- Closes the top of a rear wheel housing on a rail cart, so that nobody steps on the wheel.
- Datum: the chassis top and the outer side face of the frame.
- Two upright end plates stand 260 mm apart, inside to inside. They reach 115 mm out from the frame and end level with the chassis top; their outer top corners have a 5 mm radius.
- The wheel turns below. The tip of its flange comes up to 18 mm under the chassis top.
- Load: a person standing on it, 1 kN in the middle.
- Indoors, oily, sometimes splashed.
- 24 a year.

The part has to bridge 260 mm, carry a person and stay off the wheel. A flat plate of S235, 115 x 260 x 10 mm, does this. It is laser-cut, welded between the end plates and painted with the frame.

With 1 kN in the middle the bending moment is 65 N m. On a section of 1,917 mm³ that is 34 MPa. Set flush with the chassis top, the plate leaves 8 mm above the wheel flange.

The outer upper edge is rounded to 5 mm on the mill, so it carries on the corner radius of the end plates and leaves no sharp edge at shin height. The other edges stay as cut: three sides meet the frame and the end plates, and the lower outer edge faces the wheel.

CAD program (CadQuery, mm):

```python
"""Housing top.
The origin is the middle of its underside, x points out from the frame: the chassis top is at z = 10, the frame's side face at x = -57.5."""

import cadquery as cq

HOUSING_W = 115
HOUSING_L = 280
PLATE_T = 10
CORNER_R = 5
FITTING_PITCH = 40  # two M5 holes in the front housings
tapped = False

top = (
    cq.Workplane("XY")
    .box(HOUSING_W, HOUSING_L - 2 * PLATE_T, PLATE_T, centered=(True, True, False))
    .edges(">Z and >X")
    .fillet(CORNER_R)
)
if tapped:
    top = (
        top.faces("<Z")
        .workplane(origin=(0, 0, 0))
        .rarray(1, FITTING_PITCH, 1, 2)
        .hole(5)  # M5
    )

result = top
```
